A milling spindle's mount hides the screws of the robot flange behind it. This part goes between them, and also holds the rod that guides the spindle's hose. Datum: flange axis and face.

- Robot flange: six M10 threads on 125 mm, the first at 0°; a 10 mm pin at radius 62.5 mm, 30°.
- The flange has an 80 mm bore at its centre. A stepped spigot, pressed into this part, centres it there; the spigot's 60 mm end goes through this part and also locates the mount.
- Mount: a flat plate, 15 mm thick, that covers the flange screws. Four M12 x 30 screws at (±77, ±50). It uses the same pin.
- Hose rod: 30 mm round steel, at 157°, from radius 135 mm outward, its axis 10 mm in front of the flange. The hose pulls with 130 N at radius 238 mm.
- Load: 44 kg, 250 mm in front, and a cutting force of 950 N, 560 mm in front.
- It must come off again after years in place.
- 1,500 a year.

The mount lies flat on this part, so the M10 heads have to disappear. In a 20 mm plate they sink 11 mm and still bear on 9 mm of steel. The same 20 mm gives the M12 screws 15 mm of thread.

Those threads lie 92 mm from the axis. A 216 mm disc leaves 16 mm of edge outside their centres.

On one side the disc grows into an arm that reaches 200 mm out. A slot in it, 30.2 mm wide and 65 mm long, takes the hose rod at mid-thickness. The rod is welded in along both sides, which suits S235.

All this is one flat outline, so it is laser cut. The 60 mm bore, which holds the spigot with a press fit, and the counterbores are then milled. The pin hole is reamed.

Two M6 threads take jack screws that press the plate off its pin. They also hold the plate on the mill.

The model, in CadQuery:

```python
"""Tool adapter."""

import math
import cadquery as cq


def polar(r, angle):
    return r * math.cos(math.radians(angle)), r * math.sin(math.radians(angle))


ADAPTER_D, ADAPTER_T = 216, 20
TOOL_SPIGOT_D = 60
ADAPTER_BOLT_GRIP = 9
ROD_ANGLE, HOLDER_ROD = 157, (30, 135, 305)  # the hose holder's rod: diameter, from and to

PIN_AT = polar(62.5, 30)
ADAPTER_ARM = 200
SLOT = HOLDER_ROD[0] / 2 + 0.1

arm = (
    cq.Workplane("XY")
    .polyline([(60, -75), (140, -40), (ADAPTER_ARM, -32), (ADAPTER_ARM, -SLOT), (HOLDER_ROD[1], -SLOT),
               (HOLDER_ROD[1], SLOT), (ADAPTER_ARM, SLOT), (ADAPTER_ARM, 32), (140, 40), (60, 75)])
    .close()
    .extrude(ADAPTER_T)
    .edges("|Z").filter(lambda e: abs(e.Center().x - 140) < 1).fillet(60)
    .edges("|Z").filter(lambda e: e.Center().x > ADAPTER_ARM - 1 and abs(e.Center().y) > 31).fillet(10)
    .rotate((0, 0, 0), (0, 0, 1), ROD_ANGLE)
)

ADAPTER = cq.Workplane("XY").circle(ADAPTER_D / 2).extrude(ADAPTER_T).union(arm)

result = (
    ADAPTER
    .faces(">Z").workplane(origin=(0, 0, ADAPTER_T))
    # to hold it on the mill, and to press it off the pin
    .polarArray(142 / 2, 150, 360, 2).hole(6)
    # tool spigot seat, with its lead
    .pushPoints([(0, 0)]).cskHole(TOOL_SPIGOT_D, TOOL_SPIGOT_D + 1, 90)
    # adapter bolts, M10
    .polarArray(125 / 2, 0, 360, 6).cboreHole(11, 18, ADAPTER_T - ADAPTER_BOLT_GRIP)
    # wedge bolts, M12
    .rarray(154, 100, 2, 2).hole(12)
    # pin
    .pushPoints([PIN_AT]).hole(10)
)
```
